A robotic hand is bolted to its arm through a nylon flange. At full tightening torque the bolts would crush the nylon, so something must carry their clamp past it.

- Bolt: M6, tightened to 8 N m, which is 6.7 kN. It should also centre the hand within about 0.1 mm.
- Washer on one side: 6.4 mm bore, 12 mm outside, 200 HV. Arm flange on the other side: steel.
- Nylon flange: 10 mm thick, ±0.05. Its hole will be reamed to grip the part.
- The nylon should still be nipped lightly, so that it cannot rattle.
- Hole centres lie 5.5 mm inside the flange's rim; at least 1 mm of nylon must remain there, between the rim's rounded edges.
- Indoors, dry. 160 a year.

All 6.7 kN may pass through this part, and the rim leaves little room for it. An 8 mm outside keeps 1.5 mm of nylon between the rim's rounded edges. A 6.2 mm bore leaves the bolt 0.1 mm each way, so the bolts centre the hand.

That leaves a section of 20 mm², at 330 MPa. Under the washer, whose bore is wider, only about 15.6 mm² bears, at 430 MPa. Common aluminium would yield, so I turn the sleeve from 42CrMo4 bar sold quenched and tempered, and zinc-plate it. The end chamfers are only 0.1 mm, to save bearing face.

The length is 9.95 mm. At nominal sizes the nylon is squeezed by 0.05 mm before the steel takes the load; a flange at its lower limit may not be nipped at all, and then the press fit alone keeps it from rattling. Both ends bear, so the parted end is faced to length against a stop, within 0.02 mm.

The part in CadQuery (millimetres):

```python
"""Flange sleeve."""

import cadquery as cq

FLANGE_T = 10
FLANGE_SLEEVE, FLANGE_SLEEVE_EDGE = (6.2, 8), 0.1  # bore, which centres the hand on its bolts, and outside; a small chamfer leaves the ends their bearing face
FLANGE_SQUEEZE = 0.05


def sleeve(bore, outside, length, edge=0.2):
    return (
        cq.Workplane("XY")
        .circle(outside / 2)
        .extrude(length)
        .faces("<Z or >Z")
        .edges()
        .chamfer(edge)
        .cut(cq.Workplane("XY").circle(bore / 2).extrude(length))
    )


FLANGE_SLEEVE_L = FLANGE_T - FLANGE_SQUEEZE

result = sleeve(*FLANGE_SLEEVE, FLANGE_SLEEVE_L, FLANGE_SLEEVE_EDGE)
```
